One pinion design serves four small motors in a robot vacuum, two for the wheels and two for the side brushes, which makes 800,000 a year. It sits on a knurled 2 mm shaft that stands 6.2 or 6.0 mm out of the motor's face, and drives module 0.5 wheels with 20 degree teeth and a profile shift of −0.3: one with 36 teeth at 12 mm centres, lying 2.1 to 4.9 mm from that face, the other with 48 teeth at 15 mm centres, lying 3.2 to 5.8 mm from it. Each motor's face lies against a gearbox wall 1.8 mm thick, with a 6.5 mm hole round the shaft, and the pinion runs on the far side of that wall. Peak torque is 12 N mm and top speed about 7,200 rpm, indoors and lightly greased.

Both centre distances give the same answer: 12 teeth of module 0.5. So few teeth would be undercut at the root without a profile shift of about 0.29, and the wheels' −0.3 lets me use +0.3 at standard centres.

Peak torque puts 12 / 3 = 4 N on a tooth. Moulded acetal carries that easily and runs quietly at this speed.

The length is 4.0 mm, and the pinion is pressed on to 2.0 mm from the face of either motor. It then covers 2.0 to 6.0 mm on both, clears the gearbox wall, which ends at 1.8 mm, by 0.2 mm and meshes over the full face of both wheels. A pinion of 4.2 mm, set flush with the shaft's end, would leave no gap to that wall on the side brush motor: the pinion is 7.15 mm across its teeth, the hole only 6.5 mm, and the teeth would rub. On the wheel motor the shaft stands 0.2 mm out of the pinion; set flush there, the pinion would begin at 2.2 mm and miss 0.1 mm of the wheel's face.

The bore is 1.96 mm, a 0.04 mm press on the knurled shaft, with a lead-in at one end. About 1.6 mm of plastic remains between bore and tooth root to hold that press. The gate lies on the face away from the motor.

The part in FreeCAD (millimetres):

```python
"""Fine pinion. z = 0 is its own end toward the motor, with the lead-in, not the motor's face; +z points away from the motor."""

import math

import FreeCAD as App
import Part
from FreeCAD import Vector


def step(length, angle):
    return Vector(length * math.cos(math.radians(angle)), length * math.sin(math.radians(angle)), 0)


LEAD_IN = 0.3
PRESS = 0.04
SHIFT, BACKLASH = 0.3, 0.07
FINE_12 = (0.5, 12)
WHEEL_MOTOR = (24.4, 30.8, 6.4, 1.6, 2, 6.2, 17, 3)
PINION_L = 4  # pressed on to 2.0 from the motor's face, it clears the gearbox wall by 0.2


def seat(d, end):
    """A bore with a lead-in at its mouth."""
    entry = Part.makeCone(d / 2 + LEAD_IN, d / 2, LEAD_IN)
    bore = Part.makeCylinder(d / 2, end - LEAD_IN, Vector(0, 0, LEAD_IN))
    return entry.fuse(bore)


def teeth(gear, length, shift=SHIFT, backlash=BACKLASH):
    """Extrudes involute teeth of 20 degrees; the first stands on +x, in the middle of the face."""
    module, count = gear
    pitch, pressure = module * count / 2, math.radians(20)
    base, root, tip = pitch * math.cos(pressure), pitch + module * (shift - 1.2), pitch + module * (shift + 0.85)
    half = (module * (math.pi / 2 + 2 * shift * math.tan(pressure)) - backlash) / (2 * pitch) + math.tan(pressure) - pressure
    start = max(base, root)
    flank = []
    for r in (start, (start + tip) / 2, tip):
        roll = math.acos(base / r)
        flank.append((r, math.degrees(half - math.tan(roll) + roll)))
    edges = []
    for k in range(count):
        here, following = 360 * k / count, 360 * ((k + 1) % count) / count
        rise = [step(r, here - a) for r, a in flank]
        fall = [step(r, here + a) for r, a in flank]
        onward = step(start, following - flank[0][1])
        gap = [step(root, here + flank[0][1]), step(root, following - flank[0][1])] if root < base - 0.02 else []
        floor = [fall[0], *gap, onward]
        edges += [Part.Arc(*rise).toShape(), Part.makeLine(rise[2], fall[2]), Part.Arc(*fall[::-1]).toShape()]
        edges += [Part.makeLine(p, q) for p, q in zip(floor, floor[1:])]
    return Part.Face(Part.Wire(edges)).extrude(Vector(0, 0, length))


gear = FINE_12
shaft = WHEEL_MOTOR[4]

result = teeth(gear, PINION_L).cut(seat(shaft - PRESS, PINION_L))
Part.show(result)
```
